- Electrical socket under a small solar panel; it carries up to 0.4 A at 1 V.
- Datum: the underside of the circuit board. The board is 1 mm thick, with an unplated 1.6 mm hole and a ring-shaped solder pad of 6 mm around it.
- Plug, from below: a split pin 8 mm long with a 2.4 mm stem. Its prongs spread to 2.6 mm, 7 mm from the shoulder, and should be squeezed lightly.
- The panel's frame surrounds the socket down to 5.2 mm below the datum. It leaves 6.2 mm for the first 1 mm and 4.4 mm after that, and the gap is filled with glue.
- Children push the plug in with about 10 N and pull it out with about 3 N, many times.
- No solder may reach the contact.
- 40,000 a year.

The bore is 2.5 mm: the stem clears it, and the prongs close by 0.1 mm and press on the wall. It is 8.5 mm deep, so the 8 mm pin never touches bottom. The far end stays closed, with about 1 mm beyond the drill's point, which keeps solder out. That makes the body 10.5 mm long, and it hangs 5.3 mm out of the frame.

At the board a flange of 5.5 x 0.8 mm gives a wide solder ring. It is also wider than the frame's 4.4 mm passage, so a pull on the plug ends at the frame's ledge and not only at the solder. A 1.5 mm spigot, 0.7 mm long, centres the socket in the board and stays below its top.

Every surface is round about one axis, so it is turned from free-cutting brass bar: drilled, reamed and parted off. Body walls are 0.75 mm. Tumbling takes off the burrs, and 3 µm of nickel keeps the contact clean.

The model, in FreeCAD:

```python
"""Socket, drawn upside down: the mouth lies at z = 0, the board's underside at z = -10.5. At the closed end a spigot enters the board, and the flange is soldered to its underside."""

from math import radians, tan
import FreeCAD as App
import Part
from FreeCAD import Vector

LEAD_IN = 0.3
SOCKET_D, SOCKET_L, SOCKET_BORE, SOCKET_DEPTH = 4, 10.5, 2.5, 8.5  # for the split pin, whose prongs spread to 2.6 mm; blind, so that no solder gets in
SOCKET_DRILL_D, SOCKET_DRILL_DEPTH, SOCKET_DRILL_POINT = 2.4, 9, 140
SOCKET_FLANGE_D = 5.5
SOCKET_FLANGE_T = 0.8
SPIGOT_D = 1.5
SPIGOT_L = 0.7
SPIGOT_EDGE = 0.15

bore, body, flange, under = SOCKET_BORE / 2, SOCKET_D / 2, SOCKET_FLANGE_D / 2, SOCKET_FLANGE_T - SOCKET_L
spigot, end, drill = SPIGOT_D / 2, -SOCKET_L - SPIGOT_L, SOCKET_DRILL_D / 2
points = [(0, end), (spigot - SPIGOT_EDGE, end), (spigot, end + SPIGOT_EDGE), (spigot, -SOCKET_L), (flange, -SOCKET_L), (flange, under),
          (body, under), (body, -LEAD_IN), (body - LEAD_IN / 2, 0),
          (bore + LEAD_IN, 0), (bore, -LEAD_IN), (bore, -SOCKET_DEPTH), (drill, -SOCKET_DEPTH),
          (drill, -SOCKET_DRILL_DEPTH), (0, -SOCKET_DRILL_DEPTH - drill / tan(radians(SOCKET_DRILL_POINT / 2)))]
profile = Part.Face(Part.makePolygon([Vector(x, 0, z) for x, z in points + points[:1]]))
socket = profile.revolve(Vector(0, 0, 0), Vector(0, 0, 1), 360)

result = socket
Part.show(result)
```
